Each end of our lifting links is a fork of two plates with a pivot pin through them. This is the plate on the side where the pin is locked. A year's production takes 160.

Put the datum on the pin's axis, with x along the link. The link is an 80 x 50 mm tube, and this plate lies on its 50 mm high side; the tube starts at x = 45. The pin is 24.97 mm in diameter. A 4 mm keeper bar engages a slot in it and has two 6.6 mm holes, at x = 21 and 13 mm above and below the axis. Behind the pin a flat bracket stands at x = -40, and the link swings from 33 degrees down to 19 up. The plate takes 2.5 kN along the link and 4.7 kN across it.

The part is flat and gets welded to a steel tube, so it is laser-cut from 8 mm S355. The pin hole is then reamed to 25 mm, because a cut edge is too rough for a ground pin.

Together the loads make 5.3 kN, or 27 MPa on 25 x 8 mm of hole. Where the tube begins, 45 mm from the pin, the cross load bends the plate with 212 N m. At 94 mm high it sees 18 MPa there. That height also leaves 22 mm above and below the tube for a fillet weld.

The plate runs to x = 104, so 59 mm overlap the tube, and its far corners are cut back. The nose is rounded at x = -33 and keeps over 4 mm from the bracket through the whole swing. Two M6 threads take the keeper's screws.

The part in FreeCAD (millimetres):

```python
"""Keeper fork plate."""

import FreeCAD as App
import Part
from FreeCAD import Vector

LEAD_IN = 1
FORK_T, FORK_H, FORK_L, FORK_NOSE, FORK_TAPER = 8, 94, 104, 33, 14
PIN_D = 25
KEEPER_SCREWS = (21, 26)
MZ = Vector(0, 0, -1)


def reamed(at, d, through):
    countersink = (d + LEAD_IN) / 2
    hole = Part.makeCylinder(d / 2, through + 2, at, MZ)
    return hole.fuse(Part.makeCone(countersink, 0, countersink, at, MZ))


def tapped_plate(points, size, t):
    return [Part.makeCylinder(size / 2, t + 2, Vector(x, y, t), MZ) for x, y in points]


PIN_HOLE = [reamed(Vector(0, 0, FORK_T), PIN_D, FORK_T)]
KEEPER_POINTS = [(KEEPER_SCREWS[0], s * KEEPER_SCREWS[1] / 2) for s in (-1, 1)]
KEEPER_HOLES = tapped_plate(KEEPER_POINTS, 6, FORK_T)


def fork_outline():
    side = [(-FORK_NOSE, 14), (-10, FORK_H / 2), (FORK_L - FORK_TAPER, FORK_H / 2), (FORK_L, FORK_H / 2 - FORK_TAPER)]
    points = [Vector(x, -y, 0) for x, y in side] + [Vector(x, y, 0) for x, y in side[::-1]]
    return Part.Face(Part.makePolygon(points + points[:1]))


def upright_edges(solid, x_min, x_max):
    """The edges along z between x_min and x_max."""
    return [
        e for e in solid.Edges
        if e.BoundBox.ZLength > t / 2 and x_min < e.CenterOfMass.x < x_max
    ]


shape = fork_outline()
t = FORK_T
holes = PIN_HOLE + KEEPER_HOLES

plate = shape.extrude(Vector(0, 0, t))
plate = plate.makeFillet(16, upright_edges(plate, -FORK_NOSE - 1, 0))
plate = plate.makeFillet(6, upright_edges(plate, FORK_L / 2, FORK_L + 1))
for hole in holes:
    plate = plate.cut(hole)

result = plate
Part.show(result)
```
